What the technician grabs to unplug a live server cord: up to 50 N by hand, 60 N if someone yanks the cable.

Origin at the mating face. A rigid nose, 28×20 mm with its upper corners cut by 7.5, must stay bare to y 20 and ends at y 32. A groove 2 mm wide and 1 deep runs round it at y 22.5; PVC won't bond to it. Its holder ends at y 34, with side latches 28.8 mm across. Next comes a PVC core 14.4 mm high, 20.1 mm wide narrowing to 15 at y 52.5, and a 13.8 mm sleeve to y 55.5 on an 11 mm PVC jacket. It has 4 mm wells on top at x −4, y 37.5 and x −3.5, y 43, and a 3 mm gate stub, 0.6 high, below at y 37.

Limits: 37×28 mm, y 84. Markings needed. 60,000 a year.

Flexible PVC, moulded over nose, holder and core in one shot, gives a soft grip and fuses to core and jacket. On the rigid nose it fills the ring groove, where 60 N on over 60 mm² stays below 1 MPa.

The shoulder is 32×24 mm: 2 mm of cover round the nose, and 1.6 mm over the latches and at the marking panels on top and bottom. Behind it the grip narrows to 17.4 mm high at y 42 and swells again toward the rear, so fingers pull against a slope; six ribs 10 mm long, three on top and three on the bottom, add hold.

The boot tapers from 16.4 to 14.6 mm and ends at y 77. Six half-round slits, alternately left and right, spread the cable's bend along it. The mould parts on the axis, with 1° of draft.

The model, in FreeCAD:

```python
"""Connector body."""

from math import radians, sin, sqrt, tan

import FreeCAD as App
import Part
from FreeCAD import Vector

RIGID_DRAFT, SOFT_DRAFT, PLAY = 0.6, 1, 0.1
KEY_Y = 22.5
KEY_W = 2
PANEL_W, PANEL_DEPTH, RIB_R = 17.5, 0.4, 0.6
SLIT_ROOT, SLIT_MOUTH, SLIT_ARC, BOOT_END_R = 1, 1.4, 190, 1.5
INNER_R, WELL_D, WELL_FLOOR, WELL_DRAFT = 3, 4, 0.3, 3
NOSE_W, NOSE_H, NOSE_R, NOSE_L, NOSE_CHAMFER, CHAMFER_R = 28, 20, 3.5, 20, 7.5, 2.5
NOSE_END, RING_DEPTH = 32, 1
HOLDER_T, HOLDER_INSET = 2, 0.6
ENTRY_W = 4
LATCH_W, LATCH_Z, LATCH_ROOT, LATCH_T, HOOK_L, HOOK_LAND = 5, -2.5, 1, 0.8, 1.4, 0.4
HOLDER_END, LATCH_X, CATCH_Y = NOSE_END + HOLDER_T, NOSE_W / 2 - HOLDER_INSET, KEY_Y + KEY_W / 2
BODY_W, BODY_H, BODY_END, BODY_R, BODY_END_R, BODY_FRONT_R, BODY_PANEL = 32, 24, 39.5, 5, 4.5, 0.8, (23.5, 31.5)
GRIP_FRONT_W, GRIP_REAR_W, GRIP_END, GRIP_R, GRIP_END_R = 20.5, 23, 55, 3.5, 2
WAIST_Y, WAIST_H, WAIST_R = 42, 17.4, 50
GRIP_RIBS, GRIP_RIB_Y, GRIP_RIB_PITCH, GRIP_RIB_L = 3, 42.5, 2.6, 10
CONNECTOR_BOOT = dict(start=GRIP_END - 1, end=77, root_d=16.4, tip_d=14.6, slit_y=57.5, pitch=3, slits=6, first_side=0)
CONNECTOR_INNER = dict(front=HOLDER_END, rear=52.5, end=55.5, front_w=20.4, rear_w=15, height=14.4, sleeve_d=13.8,
                       wells=[(-4, 37.5), (-3.5, 43)])
STUB_L = 0.6
GATE_D = 3
CABLE_D, JACKET_Y = 11, 49
STRAIGHT = 85

ORIGIN, X, Y, Z = Vector(0, 0, 0), Vector(1, 0, 0), Vector(0, 1, 0), Vector(0, 0, 1)


def polygon_face(points, z=0):
    points = [Vector(x, y, z) for x, y in points]
    return Part.Face(Part.makePolygon(points + points[:1]))


def nose_outline(y, inset=0):
    """The nose's rounded outline, as a wire across y."""
    w, h = NOSE_W / 2 - inset, NOSE_H / 2 - inset
    c = NOSE_CHAMFER - (2 - sqrt(2)) * inset
    corners = [(-w, -h, NOSE_R), (w, -h, NOSE_R), (w, h - c, CHAMFER_R),
               (w - c, h, CHAMFER_R), (c - w, h, CHAMFER_R), (-w, h - c, CHAMFER_R)]
    points = [Vector(x, y, z) for x, z, _ in corners]
    arcs = []
    for i, p in enumerate(points):
        r = corners[i][2] - inset
        u = (points[i - 1] - p).normalize()
        v = (points[(i + 1) % len(points)] - p).normalize()
        half_angle = u.getAngle(v) / 2
        setback = r / tan(half_angle)
        middle = p + (u + v).normalize() * (r / sin(half_angle) - r)
        arcs.append((p + u * setback, middle, p + v * setback))
    edges = []
    for i, arc in enumerate(arcs):
        edges.append(Part.Arc(*arc).toShape())
        edges.append(Part.LineSegment(arc[2], arcs[(i + 1) % len(arcs)][0]).toShape())
    return Part.Wire(edges)


def make_nose():
    """The nose's outside, with its pockets filled."""
    # drafted both ways from the ring groove, where its mould parts
    draft = tan(radians(RIGID_DRAFT))
    groove_y = KEY_Y - KEY_W / 2
    front = Part.makeLoft(
        [nose_outline(0, CATCH_Y * draft), nose_outline(groove_y, (CATCH_Y - groove_y) * draft)], True, True)
    rear = Part.makeLoft(
        [nose_outline(CATCH_Y), nose_outline(NOSE_END, (NOSE_END - CATCH_Y) * draft)], True, True)
    # flats for the latches
    rear = rear.common(Part.makeBox(2 * LATCH_X, 2 * NOSE_END, 2 * NOSE_H, Vector(-LATCH_X, 0, -NOSE_H)))
    # ring groove that the body and the holder's latches key into
    neck = Part.Face(nose_outline(groove_y, RING_DEPTH)).extrude(Y * KEY_W)
    return front.fuse(neck).fuse(rear)


def make_rear_holder():
    """The holder's plate and latches."""
    hook, tip = NOSE_W / 2 - RING_DEPTH, CATCH_Y - HOOK_L
    plate = Part.Face(nose_outline(NOSE_END, HOLDER_INSET)).extrude(Y * HOLDER_T)
    # the cores' entry stays open below the inner form
    entry = Part.makeBox(ENTRY_W, HOLDER_T, NOSE_H,
                         Vector(-ENTRY_W / 2, NOSE_END, -CONNECTOR_INNER["height"] / 2 - NOSE_H))
    # two latches, whose sloping catches draw the plate tight on the nose
    latch = polygon_face(
        [(LATCH_X, HOLDER_END), (LATCH_X, CATCH_Y), (hook, CATCH_Y - PLAY), (hook, CATCH_Y - HOOK_LAND),
         (LATCH_X + PLAY, tip), (LATCH_X + LATCH_T, tip), (LATCH_X + LATCH_ROOT, HOLDER_END)],
        LATCH_Z - LATCH_W / 2,
    ).extrude(Z * LATCH_W)
    return plate.cut(entry).fuse(latch).fuse(latch.mirror(ORIGIN, X))


def drafted_block(front, rear, front_w, rear_w, height, side_r, rear_r=0, front_r=0, hollow=None):
    """A block parted at z = 0, with round edges; hollow is scooped out of top and bottom."""
    slope = (rear_w - front_w) / 2 / (rear - front)

    def outline(z):
        inset = z * tan(radians(SOFT_DRAFT))
        y1, y2 = front + inset, rear - inset
        w1, w2 = (front_w / 2 + slope * (y - front) - inset * sqrt(1 + slope**2) for y in (y1, y2))
        return Part.makePolygon(
            [Vector(w1, y1, z), Vector(w2, y2, z), Vector(-w2, y2, z), Vector(-w1, y1, z), Vector(w1, y1, z)])

    half = Part.makeLoft([outline(0), outline(height / 2)], True, True)
    if hollow is not None:
        half = half.cut(hollow).Solids[0]
    sides = [e for e in half.Edges if e.CenterOfMass.z > 1 and e.BoundBox.YLength > (rear - front) / 2]
    half = half.makeFillet(side_r, sides)
    for end, radius in ((max, rear_r), (min, front_r)):
        if radius:
            face = end(half.Faces, key=lambda f: f.CenterOfMass.y)
            half = half.makeFillet(radius, [e for e in face.Edges if e.CenterOfMass.z > 1])
    return half.fuse(half.mirror(ORIGIN, Z))


def boot(start, end, root_d, tip_d, slit_y, pitch, slits, first_side):
    """Tapered sleeve with half-round slits, left and right in turn."""
    inner, outer = CABLE_D / 2 - PLAY, root_d / 2 + PLAY
    sleeve = polygon_face([(0, start), (root_d / 2, start), (tip_d / 2, end), (0, end)]).revolve(ORIGIN, Y, 360)
    tip = max(sleeve.Faces, key=lambda f: f.CenterOfMass.y)
    sleeve = sleeve.makeFillet(BOOT_END_R, tip.Edges)
    for k in range(slits):
        y = slit_y + k * pitch
        slit = polygon_face([(inner, y - SLIT_ROOT / 2), (outer, y - SLIT_MOUTH / 2),
                             (outer, y + SLIT_MOUTH / 2), (inner, y + SLIT_ROOT / 2)]).revolve(ORIGIN, Y, SLIT_ARC)
        slit.rotate(ORIGIN, Y, first_side + 180 * k - SLIT_ARC / 2)
        sleeve = sleeve.cut(slit)
    return sleeve


def panels(span, height):
    # Marking panels
    panel = Part.makeBox(PANEL_W, span[1] - span[0], 2 * PANEL_DEPTH,
                         Vector(-PANEL_W / 2, span[0], height / 2 - PANEL_DEPTH))
    return [panel, panel.mirror(ORIGIN, Z)]


def ribs(spots, length):
    # Half-round grip ribs at (y, z)
    bars = []
    for y, z in spots:
        bar = Part.makeCylinder(RIB_R, length, Vector(-length / 2, y, z - PLAY), X)
        bars += [bar, bar.mirror(ORIGIN, Z)]
    return bars


def inner_form(front, rear, end, front_w, rear_w, height, sleeve_d, wells):
    """The first shot's outside, with a sleeve on the jacket; wells from above core it out and key the body to it."""
    form = drafted_block(front - 1, rear, front_w, rear_w, height, INNER_R)
    form = form.fuse(Part.makeCylinder(sleeve_d / 2, end - rear + 1, Vector(0, rear - 1, 0), Y))
    well_top_r = WELL_D / 2 + height * tan(radians(WELL_DRAFT))
    for x, y in wells:
        form = form.cut(Part.makeCone(WELL_D / 2, well_top_r, height, Vector(x, y, WELL_FLOOR)))
    return form


def connector_form():
    axis_z = WAIST_H / 2 + WAIST_R
    hollow = Part.makeCylinder(WAIST_R, BODY_W, Vector(-BODY_W / 2, WAIST_Y, axis_z), X)
    rib_ys = [GRIP_RIB_Y + k * GRIP_RIB_PITCH for k in range(GRIP_RIBS)]
    form = drafted_block(NOSE_L, BODY_END, BODY_W, BODY_W, BODY_H, BODY_R, BODY_END_R, BODY_FRONT_R)
    form = form.fuse(
        drafted_block(BODY_END - BODY_R, GRIP_END, GRIP_FRONT_W, GRIP_REAR_W, BODY_H, GRIP_R, GRIP_END_R, hollow=hollow))
    form = form.fuse(boot(**CONNECTOR_BOOT))
    for panel in panels(BODY_PANEL, BODY_H):
        form = form.cut(panel)
    for rib in ribs([(y, axis_z - sqrt(WAIST_R**2 - (y - WAIST_Y) ** 2)) for y in rib_ys], GRIP_RIB_L):
        form = form.fuse(rib)
    return form


# What stays of the inner form's gate once its sprue is cut off
gate_stub = Part.makeCylinder(
    GATE_D / 2, STUB_L, Vector(0, CONNECTOR_INNER["front"] + 3, -CONNECTOR_INNER["height"] / 2 - STUB_L))
jacket = Part.makeCylinder(CABLE_D / 2, STRAIGHT - JACKET_Y, Vector(0, JACKET_Y, 0), Y)

result = connector_form()
for cavity in (make_nose(), inner_form(**CONNECTOR_INNER), gate_stub, make_rear_holder(), jacket):
    result = result.cut(cavity)
result = result.removeSplitter()
Part.show(result)
```
